Bonded into the leading edge of a drone's right wing, this part carries a motor that pulls 18.6 N with 0.25 N m of torque, and houses its speed controller; 300 are needed a year, for use outdoors. Its datum lies on the shaft, which points 12 degrees up from the wing's plane, at the front face of the motor's cowl, with x forward and z up square to the shaft: the motor plate's rear face is at x -8.16, held by four M2.5 screws on a 33 x 30 mm grid, and the cowl has a pointed tab on top that reaches back to x -32. The wing's notch is 47.2 mm wide with a round end, an 8 mm spar, swept back 12.5 degrees, crosses at x -75, z 5, the wing's 0.5 mm lower skin is bonded on from x -64 back, leads arrive from inboard at x -56, z 6, and the controller, 36 x 18 x 8 mm with the motor's socket 7.5 mm high on top, must come out forward without cutting a lead and be cooled by air that enters through the motor plate. It plugs into a socket 18 wide, 8 high and 11 mm long, which is bonded in behind it.

It is fairing and motor bearer in one, so the shape blends a piece of the wing's own section into a body 45 wide and 55 high at the motor plate. With walls of 1.2 mm, a shelf and bosses inside, it suits powder printing in PA12; then it is painted.

Thrust reaches the body as 18.6 / 4 = 4.7 N at each screw. The threaded inserts sit in bosses that are tied to the side walls, so the pull goes straight into the skin. At the rear the body is grooved for the spar and bonded to it, so thrust doesn't rest on the foam alone.

The controller slides in from the front along a shelf, between two guides 18.6 mm apart, toward its socket. A 10 mm hole in the inboard side lets the leads in. Another in the underside lets the cooling air out behind the motor. A pointed notch through the top wall takes the cowl's tab with 0.3 mm of room.

The part in CadQuery (millimetres):

```python
"""Right nacelle."""

import math
import cadquery as cq

DRAFT = 1.5
GLUE = 0.1
WING = [(30, 208, 54, 60, 122, 76, -240, 47), (60, 176, 52, 60, 102, 58, -226, 42), (75, 154, 50, 58, 91, 51, -218, 40), (93, 130, 47, 50, 81, 46, -210, 38),
        (110, 110, 45, 36, 74, 43.5, -205, 37), (130, 91, 43, 19, 68, 42, -201, 36), (150, 79, 42, 5, 64, 41.5, -200, 36), (170, 72, 41, -4, 62, 41.5, -200, 36),
        (334, 25, 40, -40, 56, 41.5, -200, 36), (630, -61, 38, -103, 48, 41.5, -200, 36)]
UNDERSIDE, NOSE_RUN, TRAILING_EDGE = 30, 0.12, 2.5  # the flat of the underside begins at that share of the chord
SKIN = 0.5
SKIN_OUTLINE = [(83, 63), (83, 111), (52, 120), (5, 304), (-10, 304), (-10, 341), (-74, 617), (-149, 613), (-149, 58)]
SKIN_TOP = UNDERSIDE + SKIN
FRONT_SPAR = (8, 6)
SPAR_ROOT = (31, 88, 35)
SPAR_SWEEP = 12.5
SPAR_LENGTH = 533
CHANNEL_AHEAD = 14
CHANNEL_D = 10
CHANNEL_Z = 40
HINGE_X = -160
THRUST_AT = (52, 330, 46)
UPTHRUST = 12
COWL_DEPTH = 5.5
MOTOR_PLATE = 2.66
FIREWALL = -COWL_DEPTH - MOTOR_PLATE
NACELLE = [(-77, 9, 9, 20), (-71, 15, 6.5, 22.5), (-63, 20, 1.5, 24.5), (-50, 22, -7, 26), (-36, 22.5, -15, 27), (-21, 22.5, -22.5, 27.5), (FIREWALL, 22.5, -27.5, 27.5)]  # along, half width, bottom, top
NACELLE_WALL, NACELLE_SEAT, NACELLE_END = 1.2, 47, -33
COWL_TAB = [(-1, 11, 21.7, 26.5), (FIREWALL, 12.5, 21.7, 28.5), (-32, 1.2, 24, 27.5)]  # along, half width, bottom, top
COWL_SCREWS = (33, 30)
CONTROLLER, CONTROLLER_AT = (36, 18, 8), (-32, 4)
CONTROLLER_SOCKET = (8, 18, 11)
INSERT_HOLE = 6.5
SIDES = (1, -1)  # left, right


def tan(degrees):
    return math.tan(math.radians(degrees))


def thrust_line():
    """x along the propeller shaft, from the face of the cowl."""
    return cq.Location(THRUST_AT, (0, 1, 0), -UPTHRUST)


def spar_line(ahead=0, z=SPAR_ROOT[2]):
    """z outward along the front spar, or along a line ahead of it."""
    return cq.Location((SPAR_ROOT[0] + ahead, SPAR_ROOT[1], z), (0, 0, 1), SPAR_SWEEP) * cq.Location((0, 0, 0), (1, 0, 0), -90)


def even(rows, count):
    """Rows at even steps, on curves that pass through the given ones and never overshoot them."""
    steps = [math.hypot(b[0] - a[0], max(abs(v - u) for u, v in zip(a[1:], b[1:]))) for a, b in zip(rows, rows[1:])]
    rates = [[(v - u) / h for u, v in zip(a, b)] for a, b, h in zip(rows, rows[1:], steps)]
    slopes = [rates[0], *([2 * p * q / (p + q) if p * q > 0 else 0 for p, q in zip(a, b)] for a, b in zip(rates, rates[1:])), rates[-1]]
    out = []
    for i in range(count):
        s, k = i * sum(steps) / (count - 1), 0
        while k < len(steps) - 1 and s > steps[k]:
            s, k = s - steps[k], k + 1
        t, h = s / steps[k], steps[k]
        out.append(tuple((1 + 2 * t) * (1 - t) ** 2 * a + t * (1 - t) ** 2 * h * p + t * t * (3 - 2 * t) * b + t * t * (t - 1) * h * q
                         for a, b, p, q in zip(rows[k], rows[k + 1], slopes[k], slopes[k + 1])))
    return out


def inward(rows, wall):
    """Rows (x, half width, bottom, top) of the surface that lies a wall's thickness inside."""
    out = []
    for k, (x, half, bottom, top) in enumerate(rows):
        a, b = rows[max(k - 1, 0)], rows[min(k + 1, len(rows) - 1)]
        leans = [math.atan2(way * (a[i] - b[i]), b[0] - a[0]) for i, way in ((1, 1), (2, -1), (3, 1))]
        back = wall * math.sin(sum(leans) / 3)
        side, under, over = ((wall - back * math.sin(lean)) / math.cos(lean) for lean in leans)
        out.append((x - back, half - side, bottom + under, top - over))
    return out


def wing_section(y, nose, nose_z, crest, crest_z, hinge_z, tail, tail_z):
    """A reflexed section with a flat underside."""
    def curve(*points):
        return cq.Edge.makeBezier([cq.Vector(x, y, z) for x, z in points])

    kink, flat, rise, drop = HINGE_X - 2, nose - NOSE_RUN * (nose - tail), crest_z - nose_z, nose_z - UNDERSIDE
    back, fall = crest - kink, (hinge_z - tail_z - TRAILING_EDGE / 2) / (HINGE_X - tail)
    kink_z, upper, lower = hinge_z - 2 * fall, (tail, tail_z + TRAILING_EDGE / 2), (tail, tail_z - TRAILING_EDGE / 2)
    return cq.Wire.assembleEdges([
        curve((nose, nose_z), (nose - 0.05 * rise, nose_z + 0.5 * rise), (crest + 0.55 * (nose - crest), crest_z), (crest, crest_z)),
        curve((crest, crest_z), (crest - 0.4 * back, crest_z), (kink + 0.3 * back, kink_z + 0.3 * back * fall), (kink, kink_z)),
        curve((kink, kink_z), upper), curve(upper, lower), curve(lower, (kink, UNDERSIDE)), curve((kink, UNDERSIDE), (flat, UNDERSIDE)),
        curve((flat, UNDERSIDE), (flat + 0.55 * (nose - flat), UNDERSIDE), (nose - 0.05 * drop, nose_z - 0.6 * drop), (nose, nose_z))])


def wing_body():
    return cq.Solid.makeLoft([wing_section(*row) for row in even(WING, 40)])


def polygon(corners, radius):
    """A closed outline with round corners."""
    face = cq.Face.makeFromWires(cq.Wire.makePolygon([cq.Vector(x, y, 0) for x, y in corners], close=True))
    return face.fillet2D(radius, face.Vertices()).outerWire()


def nacelle_outline(half, bottom, top):
    """An octagon with round corners."""
    high = top - bottom
    corners = [(0.5 * half, bottom), (half, bottom + 0.21 * high), (half, top - 0.21 * high), (0.62 * half, top)]
    return polygon([*corners, *((-y, z) for y, z in corners[::-1])], min(0.5 * half, 0.22 * high))


def nacelle_body(wall):
    rows = inward(even(NACELLE, 10), wall)
    if wall:
        rows = [*rows[1:-1], (FIREWALL + 1, *rows[-1][1:])]
    return cq.Solid.makeLoft([nacelle_outline(*size).moved(cq.Location(cq.Plane.named("YZ", (x, 0, 0)))) for x, *size in rows])


def groove(d, length, place):
    """A round-topped groove, open below, from place along its z. Its walls have draft."""
    r, deep = d / 2, 30
    x, y = r * math.cos(math.radians(DRAFT)), r * math.sin(math.radians(DRAFT))
    foot = r + deep * tan(DRAFT)
    upright = place * cq.Location((0, 0, 0), (0, 0, 1), 180)
    return (
        cq.Workplane(cq.Plane(upright))
        .moveTo(x, y)
        .threePointArc((0, r), (-x, y))
        .lineTo(-foot, -deep)
        .lineTo(foot, -deep)
        .close()
        .extrude(length)
        .val()
    )


def nacelle_seat():
    """The notch of the leading edge, seen from above."""
    half = NACELLE_SEAT / 2
    return (
        cq.Workplane("XY", origin=(0, THRUST_AT[1], 0))
        .moveTo(NACELLE_END + half, half)
        .threePointArc((NACELLE_END, 0), (NACELLE_END + half, -half))
        .lineTo(80, -half)
        .lineTo(80, half)
        .close()
        .extrude(80)
        .val()
    )


def skin_seat():
    outline = polygon([(x, 40 if y < 70 else y + 8 * (y > 600)) for x, y in SKIN_OUTLINE], 3).offset2D(0.6)[0]
    return cq.Solid.extrudeLinear(outline, [], cq.Vector(0, 0, -10)).moved(cq.Location((0, 0, SKIN_TOP)))


def cowl_tab(grown):
    rows = [(x - grown * (x < FIREWALL), half + grown, bottom - grown, top + 10 * grown) for x, half, bottom, top in COWL_TAB]
    return cq.Solid.makeLoft(
        [cq.Wire.makePolygon([cq.Vector(x, -half, bottom), cq.Vector(x, half, bottom), cq.Vector(x, half, top), cq.Vector(x, -half, top)], close=True)
         for x, half, bottom, top in rows], True)


def make_left_nacelle():
    """Fairing and motor bearer; its origin is the face of the cowl, with x along the shaft."""
    home = thrust_line().inverse

    # bosses for the inserts, tied to the side walls
    bosses = (
        cq.Workplane("YZ", origin=(FIREWALL + 2, 0, 0))
        .rarray(COWL_SCREWS[0] + 8, COWL_SCREWS[1], 2, 2)
        .slot2D(8 + 7, 7)
        .extrude(-2 - INSERT_HOLE - 1.2)
    )
    # shelf and guides: the speed controller slides along them into its socket
    shelf = (
        cq.Workplane("XY", origin=(CONTROLLER_AT[0] - CONTROLLER_SOCKET[2], 0, CONTROLLER_AT[1]))
        .rect(CONTROLLER[0], NACELLE_SEAT)
        .extrude(-NACELLE_WALL)
        .pushPoints([(CONTROLLER[0] / 4, side * (CONTROLLER[1] / 2 + 0.3 + NACELLE_WALL / 2)) for side in SIDES])
        .box(CONTROLLER[0] / 2, NACELLE_WALL, 3, centered=(True, True, False))
    )
    hollow = cq.Workplane(obj=nacelle_body(NACELLE_WALL)).cut(bosses).cut(shelf)

    screws = (
        cq.Workplane("YZ", origin=(FIREWALL, 0, 0))
        .rarray(*COWL_SCREWS, 2, 2)
        .circle(3.5 / 2)
        .extrude(-INSERT_HOLE)
    )
    # way of the leads
    leads = (
        cq.Workplane(cq.Plane(home * spar_line(CHANNEL_AHEAD, CHANNEL_Z) * cq.Location((0, 0, 224))))
        .circle(CHANNEL_D / 2)
        .extrude(10, both=True)
    )
    # air outlet
    outlet = cq.Workplane("XY", origin=(-42, 0, -12)).circle(5).extrude(8, both=True)

    fairing = wing_body().intersect(nacelle_seat()).Solids()[0].moved(home)
    return (
        cq.Workplane(obj=fairing)
        .union(nacelle_body(0))
        .cut(hollow)
        .cut(screws)
        .cut(cowl_tab(0.3))
        .cut(skin_seat().moved(home))
        .cut(groove(FRONT_SPAR[0] + 2 * GLUE, SPAR_LENGTH, spar_line()).moved(home))
        .cut(leads)
        .cut(outlet)
    )


result = make_left_nacelle().mirror("XZ")
```
